- Outer skin of a flat seat pad on top of a floor grinding machine.
- Under it lie a 10 mm plywood board and 29 mm of foam, together 554 × 374 mm. The upright corners have a 23 mm radius, and the foam's top edge is rounded to 12 mm.
- The pad stands on a steel tray 568 × 382 mm, screwed from below into the board, so the underside must stay flat.
- A person sits on it with up to 1000 N, often in dirty work clothes.
- Splashes of slurry, dust, wiping down; it is lifted off each time the water tank is filled.
- 150 a year.

A skin over foam has to follow round corners and give when someone sits down. Leather 1 mm thick does both: it goes over the pad in one piece, so the top has no seam where slurry could soak into the foam. At 150 a year it is cut, sewn and stretched by hand, with no moulding tool.

Stretching alone won't take it down the upright corners. At the foot of each, about 92 mm of flat leather has to come in to 38 mm, and would pleat. So each corner has a dart from the foot to halfway round the top edge's rounding, 36 mm high, sewn and sealed with glue behind. If it ended below the rounding, 49 mm of leather would still have to come in to 38 mm there. Halfway round it is only 33 mm to 32 mm, which is worked in damp. The dart's edges meet without a lap, under a zigzag stitch, because the skin lies close on the board and leaves no room for a seam's folds. The program draws them 0.2 mm apart, and the thread pulls them together.

The cover is a shallow cap, 556 × 376 mm and 40 mm high, open below. The pad sits 2 mm behind the tray's middle, which leaves 6 mm of tray at each side, 5 mm in front and 1 mm behind. The corners come to 24 mm and the top edge to 13 mm, which is simply the pad's shape plus the skin.

The sides run down to the board's underside and are glued to its 10 mm edge. Nothing is folded beneath, so the board lies flat on the tray. Leather doesn't like standing water and has to be wiped dry after wet work.

CAD program (build123d, mm):

```python
"""Seat cover."""

from build123d import *

SEAT_FRONT = 430
SEAT_BACK = 812
PAD_W = 556
PAD_BOARD = 10
PAD_H = 40
PAD_SKIN = 1
PAD_ROUND = 12
PAD_CORNER = 24
DART_H, DART_GAP = 36, 0.2  # up to halfway round the top edge's rounding; the stitches close the gap
PAD_L = SEAT_BACK - SEAT_FRONT - 6


def pad(inset, low, top):
    """The cushion's body, that far inside its skin."""
    with BuildPart() as body:
        with BuildSketch(Plane.XY.offset(low)):
            RectangleRounded(PAD_W - 2 * inset, PAD_L - 2 * inset, PAD_CORNER - inset)
        extrude(amount=top - low)
        if top > PAD_BOARD:
            fillet(body.edges().group_by(Axis.Z)[-1], PAD_ROUND + PAD_SKIN - inset)
    return body.part


with BuildPart() as cover:
    add(pad(0, 0, PAD_H))
    add(pad(PAD_SKIN, -1, PAD_H - PAD_SKIN), mode=Mode.SUBTRACT)
    with Locations(*[Location((s * (PAD_W / 2 - PAD_CORNER), t * (PAD_L / 2 - PAD_CORNER), 0), (0, 0, 45 * s * t)) for s in (-1, 1) for t in (-1, 1)]):
        Box(2 * PAD_CORNER + 2, DART_GAP, 2 * DART_H, mode=Mode.SUBTRACT)  # a dart in each corner, butted and sewn

result = cover.part
```
